Ethane freezes at -183 °C, so the brass cup that holds it, 24 mm across and 32 mm high, has to be shielded from the nitrogen at -196 °C in which it stands. This piece surrounds the cup and holds its underside 4 mm above the piece's own foot, which sits in a socket of 44.6 mm, 3 mm deep. From that foot the nitrogen vessel's rim is at 29 mm, and four cooling legs pass with their inner sides 22.3 mm from the axis; users lift the piece out cold with forceps, the cup's rim must stay free above it, and 40 are needed a year.

The collar has to keep liquid off the brass and slow the heat that still flows. It is closed below by a 4 mm floor and rises to 31 mm, 2 mm above the vessel's rim, so nitrogen can't run in over the top. The cup still stands 5 mm clear of it.

Round the cup lies a room of still gas, 36 mm in diameter from 6 to 22 mm height, which keeps the cold wall 6 mm from the brass. Above and below, the 24.9 mm bore leaves 0.45 mm a side, enough to drop the cup in.

That undercut room is why the collar is powder printed in PA12: it needs no tool inside, and loose powder leaves through the bore. Printed PA12 is slightly porous, though: bare, it would let nitrogen seep into the room, soonest through the 2 mm of wall at the flats. So the whole outside, underside and dimples too, gets a coat of epoxy paint, like the nitrogen vessel's. The outside is printed at 44 mm, inside the legs' circle; 0.1 mm of paint makes it 44.2 mm. That leaves 0.2 mm a side to the legs, and at least 0.1 mm to the socket, should the vessel's own coat narrow that by as much. Four flats from 17 mm up give a grip, and still leave 2 mm of wall at the room. Four 3 mm dimples on the shoulder take the forceps.

The model, in CadQuery:

```python
"""Cup collar. Keeps the nitrogen off the brass, with a room of still gas round it, open only to the bore: once the cooling legs are lifted out, the ethane stays liquid."""

import cadquery as cq

COLLAR_D = 44
COLLAR_H = 31
CUP_OUT = 24

bore, room = CUP_OUT + 0.9, COLLAR_D - 8
collar = (  # its outside is sealed with an epoxy paint, 0.1 thick
    cq.Workplane("XZ")
    .polyline([
        (0, 0),
        (COLLAR_D / 2 - 0.5, 0), (COLLAR_D / 2, 0.5),
        (COLLAR_D / 2, COLLAR_H - 5), (COLLAR_D / 2 - 1, COLLAR_H - 4),
        (CUP_OUT / 2 + 4.5, COLLAR_H - 4), (CUP_OUT / 2 + 3.5, COLLAR_H), (bore / 2, COLLAR_H),
        (bore / 2, 22), (room / 2, 22), (room / 2, 6), (bore / 2, 6), (bore / 2, 4), (0, 4),
    ])
    .close()
    .revolve(360, (0, 0, 0), (0, 1, 0))
)

flats = (  # flats to grip
    cq.Workplane("XY", origin=(0, 0, 17))
    .polarArray(COLLAR_D / 2 + 3, 30, 360, 4)
    .rect(10, 30)
    .extrude(COLLAR_H)
)
dimples = (  # dimples for the forceps that lift it
    cq.Workplane("XY", origin=(0, 0, COLLAR_H - 5.5))
    .polarArray(COLLAR_D / 2 - 3.5, -15, 360, 4)
    .circle(1.5)
    .extrude(3)
)

result = collar.cut(flats).cut(dimples)
```
